Inside the base of a robot, two cable bundles come in from the rear and then turn up into the rotating arm. They need anchoring, so the arm's twisting doesn't pull on the connectors. The anchor is your part.

Its seat is a vertical face toward the rear opening, with two M6 threads 80 mm apart on a level line. Their midpoint is the datum. The rib behind this face rises 9 mm above the datum and is 22 mm deep. The bundles lie side by side, 76 mm apart, and are clamped 65 mm inward of the seat by two bought saddles, each with two M5 screws 52 mm apart across the bundle.

The passage is 188 mm wide, its floor 11.5 mm below the datum and its roof 86 mm above. Allow for a 200 N pull upward. The fitter only reaches in from the rear. 400 a year.

The screws face the rear and the cables lie level, so an angle with one bend joins the two. It is laser cut from 3 mm mild steel and folded on a brake, with a 3 mm inside radius. No tool has to be made.

The upright foot takes the two M6 screws, which the fitter sees straight ahead. The bend then carries the shelf inward over the rib, 10 mm clear of it. The shelf reaches 79 mm inward of the seat, so the saddles' holes have 14 mm of sheet beyond them.

The width is 150 mm. The outer saddle holes are 128 mm apart and keep 11 mm to the edges, and the passage leaves 19 mm on each side.

A pull of 200 N at 65 mm bends the sheet at the fold: 13,000 N mm over 150 × 3² / 6 = 225 mm³ is 58 MPa, a quarter of the yield strength.

The part in CadQuery (millimetres):

```python
"""Base bracket. The origin is the datum on the seat. As fitted, y points up and z toward the rear opening."""

import cadquery as cq

CLEARANCE = {3: 3.4, 4: 4.5, 5: 5.5, 6: 6.6, 8: 9, 10: 11, 12: 13}  # ISO 273; M12 takes the fine series

SHEET_T, BEND_R = 3, 3
FOOT_HOLES_LONG = [(-40, 0), (40, 0)]
SADDLE_SPAN = 52

BASE_SADDLES = [(38, 62), (-38, 62)]
width, back, foot, leg = 150, 9, 16, 76
leg_holes = [(x + dx, y) for x, y in BASE_SADDLES for dx in (-SADDLE_SPAN / 2, SADDLE_SPAN / 2)]
CORNER_R = 6

# The leg's underside, from the end of the bend.
leg_plane = cq.Plane(origin=(0, foot + BEND_R, -BEND_R), xDir=(1, 0, 0), normal=(0, 1, 0))

# A strip with one bend. The foot lies on z = 0 from y = -back to y = foot, where the bend starts.
strip = (
    cq.Workplane("YZ")
    .moveTo(-back, 0)
    .lineTo(foot, 0)
    .tangentArcPoint((foot + BEND_R, -BEND_R), relative=False)
    .lineTo(foot + BEND_R, -BEND_R - leg)
    .lineTo(foot + BEND_R + SHEET_T, -BEND_R - leg)
    .lineTo(foot + BEND_R + SHEET_T, -BEND_R)
    .tangentArcPoint((foot, SHEET_T), relative=False)
    .lineTo(-back, SHEET_T)
    .close()
    .extrude(width / 2, both=True)
)
strip = strip.edges("|Z and <Y").fillet(CORNER_R)
strip = strip.edges("|Y and <Z").fillet(CORNER_R)

strip = strip.cut(
    cq.Workplane("XY").pushPoints(FOOT_HOLES_LONG).circle(CLEARANCE[6] / 2).extrude(SHEET_T)
)
strip = strip.cut(
    cq.Workplane(leg_plane).pushPoints(leg_holes).circle(CLEARANCE[5] / 2).extrude(SHEET_T)
)

result = strip
```
